Two depth cameras look out of a robot's front panel, one above the other. Each needs a mount that also frames its window. Take z = 0 on the panel's outer face, z outward, x across.

The panel is 1.9 mm thick, with an opening of 98 × 33 mm and Ø3.4 holes at (±40, ±23). The camera measures 90 × 25 × 25 mm. It has two M3 threads, 4 mm deep, in its back at x = ±22.5, and its cable leaves the back at x = 36. Lenses of Ø9 lie up to 32 mm from the middle, and their view must stay free.

It should go in from the front, and the glass should sit a little below the frame so that knocks miss it. Weight is 72 g, heat 2 W. Splashes. The year's need is 100.

Frame, pocket and camera seat can be one piece if it is printed. At 100 a year a mould would not pay, so it is PA12 printed from powder and painted black.

The frame is 124 × 58 × 3 mm. It covers the opening and is held by four M3 screws from the front. Behind it a box of 97 × 32 mm passes the opening with 0.5 mm all round. Its 3 mm walls leave a pocket of 91 × 26 mm, again 0.5 mm larger than the camera on each side.

The pocket's floor is at z = −24, so the glass stands at z = 1, 2 mm below the frame's face. That is shallow against the 13 mm from the lens line to the pocket's long edges, and the view stays free.

Two Ø3.4 holes in the 3 mm floor hold the camera from behind; M3 × 6 screws reach 3 mm into it. A Ø14 hole at x = 36 passes the cable.

Fitted dry, the mount would let splashes in: water can creep under the frame, and through the 0.5 mm round the camera to the holes in the floor. So it is fitted with neutral-cure silicone: a 2 mm bead under the frame's rim, outside the four screws, a dab under each of their heads, and a thin bead on the pocket's floor round each of its three holes. The camera's face stays in the open, so its own case must stand splashes too.

The model, in build123d:

```python
"""Camera bezel. z = 0 on the panel's outer face; the camera lies in the pocket behind the frame.
Silicone seals the frame's rim, its screws' heads and the holes in the pocket's floor."""

import math
from collections import namedtuple
from functools import cache
from build123d import *

Z = Vector(0, 0, 1)
PITCH = {2: 0.4, 2.5: 0.45, 3: 0.5, 4: 0.7, 5: 0.8, 6: 1, 8: 1, 20: 1.5}  # M8 and M20 are the fine threads of sockets and glands
CLEAR = {2.5: 2.9, 3: 3.4, 4: 4.5, 5: 5.5, 6: 6.6}
DRILL_ANGLE = 140
Bore = namedtuple("Bore", "kind at way d depth")  # kind: drill, through, flat, sink, ream, ream through, tap, tap through


def corners(x, y, z=0):
    return [Vector(i * x, j * y, z) for i in (-1, 1) for j in (-1, 1)]


def frame(at, way, x_dir=None):
    return Plane(at, x_dir=x_dir, z_dir=way).location


def bores(kind, points, way, d, depth=0):
    return [Bore(kind, Vector(at), way, d, depth) for at in points]


def pilot_drill(hole):
    """Diameter and full depth of the drill that goes ahead of a tap or reamer."""
    if hole.kind.startswith("tap"):
        return round(hole.d - PITCH[hole.d] + 0.001, 2 if hole.d < 3 else 1), hole.depth + 2.5 * PITCH[hole.d] * (hole.kind == "tap")
    if hole.kind.startswith("ream"):
        return hole.d - (0.2 if hole.d <= 13 else 0.5), hole.depth + 0.7 * (hole.kind == "ream")
    return hole.d, hole.depth


@cache
def hole_shape(kind, d, depth):
    core, deep = pilot_drill(Bore(kind, None, None, d, depth))
    if kind == "sink":
        side = [(d / 2, 0), (0, d / 2)]
    elif kind == "flat" or kind.endswith("through"):
        side = [(d / 2, 0), (d / 2, depth), (0, depth)]
    else:
        side = [(d / 2, 0), (d / 2, depth), (core / 2, depth), (core / 2, deep), (0, deep + core / 2 / math.tan(math.radians(DRILL_ANGLE / 2)))]
    return Solid.revolve(Face(Wire.make_polygon([(r, 0, z) for r, z in dict.fromkeys([(0, 0), *side])])), 360, Axis.Z)


def drill(holes):
    """Cuts the holes from the part that is being built."""
    for size in dict.fromkeys((hole.kind, hole.d, hole.depth) for hole in holes):
        cut([frame(hole.at, hole.way) * hole_shape(*size) for hole in holes if (hole.kind, hole.d, hole.depth) == size])


def cut(shapes):
    add(shapes, mode=Mode.SUBTRACT)


CAMERA = (90, 25, 25)
BEZEL = (124, 58, 3)
BEZEL_SCREWS = (40, 23)
CAMERA_SCREWS = [Vector(x * 22.5, 0, 1 - CAMERA[2]) for x in (-1, 1)]

with BuildPart() as bezel:
    with BuildSketch():
        RectangleRounded(*BEZEL[:2], 6)
    extrude(amount=BEZEL[2])
    with BuildSketch():
        RectangleRounded(CAMERA[0] + 7, CAMERA[1] + 7, 3)
    extrude(amount=-CAMERA[2] - 2)
    with BuildSketch(Plane.XY.offset(1 - CAMERA[2])):
        RectangleRounded(CAMERA[0] + 1, CAMERA[1] + 1, 1)
    extrude(amount=2 * CAMERA[2], mode=Mode.SUBTRACT)
    drill(bores("through", corners(*BEZEL_SCREWS), Z, CLEAR[3], BEZEL[2]) + bores("through", CAMERA_SCREWS, -Z, CLEAR[3], 3)
          + bores("through", [(36, 0, 1 - CAMERA[2])], -Z, 14, 3))

result = bezel.part
```
